- The shaft moves a drill's quill by its rack, from three handles or a power clutch.
- Positions along it count from the spindle's axis, positive toward the handles.
- Rack: module 2.5, 47 mm wide at its pitch line, which lies 20 mm from the shaft's axis. One turn moves 117.8 mm.
- Bearings: 6006 at 42 to 55 on both sides; 6005 at 136 to 148, between two support washers 3 mm thick. Between the first two the head's bore is 48 mm, and the shaft enters from the handle side.
- Clutch: bore 30, 8 mm key, 57 to 104. Free-running wheel bush: bore 30, 104.5 to 132.5.
- Handle hub: bore 25, 8 mm key, from 151; lock nut M20 × 1 at 171.
- Return spring: 30 mm wide, 1 mm tail, -106 to -136. Damper: 10 mm flats, -138 to -152.
- A 6.35 mm switch rod runs through; its 9 mm spring seats at 150.
- Thrust: 12 kN.
- 300 a year.

At 12 kN the pinion carries 12 kN × 18.75 mm = 225 N m, so I cut it in one piece with the shaft, from 42CrMo4. The shaft is turned, the teeth are hobbed and the bearing seats ground.

One turn of 117.8 mm at module 2.5 means 15 teeth. They are shifted by 0.5 module, which avoids undercut and thickens their roots. The tips then measure 45 mm and still pass the 48 mm bore. A face of 48 mm covers the rack's 47.

Outward from the pinion's two bearings, the diameters fall in steps, so bearings, clutch and hub slide on in turn. Under power feed, the clutch's keyseat is the weakest place in torsion. Taken as a round of 26 mm with its bore, it sees 225 N m / 3,440 mm³ = 65 MPa.

A 6.5 mm bore takes the switch rod and widens to 10 mm at 150, where its spring sits. The other end has a 2.4 mm slot for the return spring's tail and two flats for the damper.

CAD program (CadQuery, mm):

```python
"""Cross shaft."""

from math import acos, cos, degrees, pi, radians, sin, tan
import cadquery as cq


def polar(r, angle):
    return r * cos(radians(angle)), r * sin(radians(angle))


def inch(fraction):
    """A stock size of bar or tool."""
    return round(fraction * INCH, 3)


def seat_for(bearing):
    return BEARINGS[bearing][0] + SEAT


RUN = 0.05
SEAT = 0.012
BACKLASH = 0.1
INCH = 25.4
SPRING_SLOT = inch(3 / 32)
RELIEF = 2
KEYS = {25: (8, 7, 4, 3.3), 30: (8, 7, 4, 3.3)}  # DIN 6885: width, height, depth in shaft, in hub
CIRCLIPS = {30: (28.6, 1.5)}  # DIN 471: groove, thickness
BEARINGS = {"6005": (25, 47, 12), "6006": (30, 55, 13)}
RACK_M = 2.5
WHEEL_FACE = 20
HEAD_HALF = 105
QUILL_TEETH = 15
QUILL_SHIFT = 0.5
FEED_WORM_X = 114
CROSS_BEARING = 42
OUTER_BEARING = 136
CROSS_END = -136.5
CROSS_FACE = 48
SPRING_FLOOR = 7.5
HUB_THREAD = 20
SUPPORT_WASHER = (25.05, 32, 3)
WHEEL_BUSH = (30, 36, 28)
DAMPER_SEAT = 47
STUB = (12, 10)
STUB_END = 0.5 - HEAD_HALF - DAMPER_SEAT
CROSS_OUTER = CROSS_BEARING + BEARINGS["6006"][2]
CROSS_CIRCLIPS = (CROSS_OUTER, -CROSS_OUTER - CIRCLIPS[30][1])
CLUTCH_KEY, HUB_KEY, HUB_NUT_X = (30, 80, 40), (25, 160, 16), 171
HUB_SEAT = 151
HUB_FACE = 208
ROD_BORE, CONE_BORE, CONE_SPRING = 6.5, 10, 150
SPRING_W = 30


def bore(d, z0, z1):
    return cq.Workplane("XY", origin=(0, 0, z0)).circle(d / 2).extrude(z1 - z0)


def turned(z0, steps, edge=0.5):
    """A stepped round from z0: each step is a diameter and the z at which it ends. Both ends are chamfered."""
    points, z = [], z0
    for d, end in steps:
        points += [(d / 2, z), (d / 2, end)]
        z = end
    first, last = points[0][0], points[-1][0]
    points = [(0, z0), (first - edge, z0), (first, z0 + edge), *points[1:-1], (last, z - edge), (last - edge, z), (0, z)]
    return cq.Workplane("XZ").polyline(points).close().revolve(360, (0, 0, 0), (0, 1, 0))


def keyseat(d, z, length):
    """A keyseat on the +x side of a shaft."""
    width, _, depth, _ = KEYS[d]
    return cq.Workplane("YZ", origin=(d / 2 - depth, 0, z)).slot2D(length, width, 90).extrude(10)


def involute(m, teeth, shift, backlash, tip):
    """The root radius of teeth of 20 degrees, and three points of a flank: radius, and angle from the tooth's middle."""
    pressure, pitch = radians(20), m * teeth / 2
    base, root = pitch * cos(pressure), pitch - m * (1.25 - shift)
    at_base = (m * (pi / 2 + 2 * shift * tan(pressure)) - backlash) / (2 * pitch) + tan(pressure) - pressure
    start = max(base, root)
    flank = [(r, degrees(at_base - tan(acos(base / r)) + acos(base / r))) for r in (start, 0.55 * start + 0.45 * tip, tip)]
    return root, flank


def teeth_on(m, teeth, z0, z1, phase=0, shift=0):
    """Involute teeth, 2.25 modules deep; the middle of one lies at the angle phase."""
    root, flank = involute(m, teeth, shift, BACKLASH, m * teeth / 2 + m * (1 + shift))
    section = cq.Workplane("XY", origin=(0, 0, z0))
    for k in range(teeth):
        middle = phase + k * 360 / teeth
        rising, falling = ([polar(r, middle + side * a) for r, a in flank] for side in (-1, 1))
        feet = [polar(root, middle + side * flank[0][1]) for side in (-1, 1)]
        section = section.lineTo(*feet[0]) if k else section.moveTo(*feet[0])
        section = (
            section.lineTo(*rising[0])
            .threePointArc(rising[1], rising[2])
            .lineTo(*falling[2])
            .threePointArc(falling[1], falling[0])
            .lineTo(*feet[1])
        )
    return section.close().extrude(z1 - z0)


def circlip_groove(d, z):
    """For a circlip that lies from z upward."""
    groove, thickness = CIRCLIPS[d]
    return (
        cq.Workplane("XY", origin=(0, 0, z - 0.05))
        .circle((d + 1) / 2)
        .circle(groove / 2)
        .extrude(thickness + 0.1)
    )


seat = seat_for("6006")
part = turned(STUB_END, [(STUB[0] - RUN, CROSS_END), (25, -CROSS_OUTER - 5), (seat, -CROSS_BEARING), (33.6, 4 - CROSS_BEARING), (32, CROSS_BEARING - 4),
                         (36, CROSS_BEARING), (seat, CROSS_OUTER + 1),
                         (CLUTCH_KEY[0], FEED_WORM_X - WHEEL_FACE / 2), (WHEEL_BUSH[0] - RUN, OUTER_BEARING - SUPPORT_WASHER[2]), (seat_for("6005"), HUB_SEAT - 2),
                         (HUB_KEY[0], HUB_NUT_X - RELIEF), (18.4, HUB_NUT_X), (HUB_THREAD, HUB_NUT_X + 6.5)])
part = part.union(teeth_on(RACK_M, QUILL_TEETH, -CROSS_FACE / 2, CROSS_FACE / 2, 180, QUILL_SHIFT))
for x in CROSS_CIRCLIPS:
    part = part.cut(circlip_groove(30, x))
part = part.cut(keyseat(*CLUTCH_KEY)).cut(keyseat(*HUB_KEY))

spring_slot = (
    cq.Workplane("YZ", origin=(SPRING_FLOOR, 0, CROSS_END))
    .slot2D(2 * SPRING_W + 4, SPRING_SLOT, 90)
    .extrude(seat - SPRING_FLOOR)
)
part = part.cut(spring_slot)

flat = (STUB[1] - RUN) / 2
for side in (-1, 1):
    part = part.cut(
        cq.Workplane("XY", origin=(0, 0, STUB_END))
        .center(side * (flat + STUB[0]) / 2, 0)
        .rect(STUB[0] - flat, 2 * STUB[0])
        .extrude(CROSS_END - 1 - STUB_END)
    )

part = part.cut(bore(ROD_BORE, STUB_END, HUB_FACE))
part = part.cut(bore(CONE_BORE, CONE_SPRING, HUB_FACE))

result = part
```
